- One of two pins on which a kitchen machine's lid swings. The cook unscrews them by hand to take the lid off.
- Depths in mm from the outer face of the machine's side:
  - 0–10: wall, bare cast aluminium, tapped M10 × 1.5
  - 10–18: open slot
  - 14.5–17.5: the lid's lug in that slot, with an 8.3 hole
  - 18–29: blind bore, 8.1
- Outside: a star knob, 18 mm across its boss, with an M6 thread 12 deep and thread lock in it. The boss stops on the wall.
- Load: about 140 N across the pin from the lug while the machine works (65 N of lift from the pusher's lever and, square to it, 124 N as the food tries to turn the lid: 23 N m over the 186 mm between the lugs), and half the lid's weight when it is open.
- The lug may hang a millimetre or two out of line when the pin goes in.
- Wet, salty, washed daily.
- 3,000 a year.

The lug should be held on both sides, not on an overhanging end. So the pin threads into the outer wall, crosses the slot as a plain 8 mm shank and ends in the bore beyond, 28 mm deep. The load is small for that section; the size follows the lug's hole.

The tip narrows to 4 mm over its last 3 mm. It finds the 8.3 mm hole even when the lug hangs 2 mm out of line, and pulls it true as the pin goes in.

The M10 thread fills the wall's 10 mm and is the largest diameter, so the pin is turned from 10 mm bar with little waste. 304 stainless needs no coating, which a thread used daily would lose. Wet with salt, though, it corrodes the aluminium thread round it and can seize there, so both threads are rinsed and dried at each wash and the pin gets a smear of food-grade grease.

An M6 stud, 10 mm long with a relief at its root, takes the knob, which seats on the pin's shoulder. Both threads undo the same way, so thread lock holds the knob on the stud when the cook unscrews the pin.

The part in OpenSCAD (millimetres):

```openscad
// Hinge pin. z = 0 is the knob's face, at the wall's outer face; depths run to -z. It screws into the wall; its point finds the lug and lies in the bore beyond it.

$fn = 96;

hinge_pin_d = 8;
hinge_pin_l = 28;
hinge_thread = 10;
knob_stud = 10;

hinge_tip = [
    [2, -hinge_pin_l],
    [hinge_pin_d / 2, 3 - hinge_pin_l],
    [hinge_pin_d / 2, -hinge_thread],
    [hinge_thread / 2, 1 - hinge_thread]
];

// A round piece from its half section, as [radius, z].
module turned(profile) {
    rotate_extrude()
        polygon(profile);
}

turned(concat(
    [[0, -hinge_pin_l]],
    hinge_tip,
    [
        [hinge_thread / 2, 0],
        [2.3, 0],
        [2.3, 2],
        [3, 2],
        [3, knob_stud - 0.8],
        [2.2, knob_stud],
        [0, knob_stud]
    ]
));
```
